- 120,000 a year, three in each robotic mower.
- It joins the floating outer body to a post on the chassis, and lets the post tilt when the mower bumps into something.
- Datum: centre of the ball on the post's top, z upward.
- Post: steel ball Ø9 on a Ø5 rod that comes from below and tilts up to 9° any way.
- Body: a level wall from z −1.75 to +1.75 with a Ø14 hole round the ball. Above the wall is a pocket about 25 mm wide.
- Load: the body weighs 2.7 kg, and its centre of mass lies about 155 mm behind the one front post and 230 mm ahead of the two rear ones. So the front socket bears about 16 N downward and each rear one about 5 N, plus bumps.
- Lift: the front post's rod can slide up 10 mm. When someone lifts the body, the socket must draw the rod up against a spring that reaches 6.4 N, since this trips the sensor that stops the blades.
- The body is pushed on from above by hand and must come off again for cleaning.
- Outdoors: wet, sun-warmed, dusty.

The joint has to snap twice, into the body's wall and over a ball, and still swivel. One piece of EPDM does all this without clips and stands weather. It is pressed in a two-part mould, and the ball-shaped core is stripped out downward.

- A groove 3.5 mm high and 14 mm in diameter takes the wall. The lip above is only 0.8 mm larger in radius, so it pushes through the hole.
- The flange below is 20 mm across and 2.5 mm thick. The body rests on it, so the weight never acts on the small lip.
- The ball's seat is 9.06 mm wide. Its throat is 6.8 mm, so the rubber stretches by about a third as the ball passes.
- Below the throat the mouth widens to 10.4 mm, which guides the ball in and leaves the rod room to tilt.

The pull-off force has to be tested. At the front post both the throat and the lip must hold clearly more than the spring's 6.4 N, also when wet and warm; otherwise the body comes off before the lift sensor trips, and the blades run on.

The part in build123d (millimetres):

```python
"""Post socket. A rubber grommet that snaps over the rod's ball; the body stands on its flange. z = 0 is the ball's centre."""

import math
from build123d import *

WALL = 3.5  # body and chassis
HEAD_D = 9
SOCKET_D = 14


def rounded(points, radii, closed=True):
    """Straight lines through points, their corners rounded."""
    points, corners = [Vector(p) for p in points], []
    for k, (p, r) in enumerate(zip(points, radii)):
        if r <= 0 or not closed and k in (0, len(points) - 1):
            corners.append((p, None, p))
            continue
        a, b = (points[k - 1] - p).normalized(), (points[(k + 1) % len(points)] - p).normalized()
        half = math.acos(a.dot(b)) / 2
        corners.append((p + a * (r / math.tan(half)), p + (a + b).normalized() * (r / math.sin(half) - r), p + b * (r / math.tan(half))))
    edges = []
    for k, (start, middle, end) in enumerate(corners):
        if middle is not None:
            edges.append(Edge.make_three_point_arc(start, middle, end))
        if closed or k < len(corners) - 1:
            edges.append(Edge.make_line(end, corners[(k + 1) % len(corners)][0]))
    return Wire(edges)


def profile(*corners, y=0):
    """An upright face from corners (x or r, z, radius), to revolve or to extrude along y."""
    return Face(rounded([(c[0], y, c[1]) for c in corners], [c[2] if len(c) > 2 else 0 for c in corners]))


r, half = SOCKET_D / 2, WALL / 2
with BuildPart() as socket:
    revolve(profile((0, 6.8), (4.5, 6.8, 2), (r - 0.6, 5.4), (r + 0.8, half + 1.4), (r + 0.8, half), (r, half), (r, -half), (r + 3, -half), (r + 3, -half - 2.5, 1), (6.5, -6), (5.2, -6), (3.4, -3.2), (3.4, 0), (0, 0)), Axis.Z)
    Sphere(HEAD_D / 2 + 0.03, mode=Mode.SUBTRACT)

result = socket.part
```
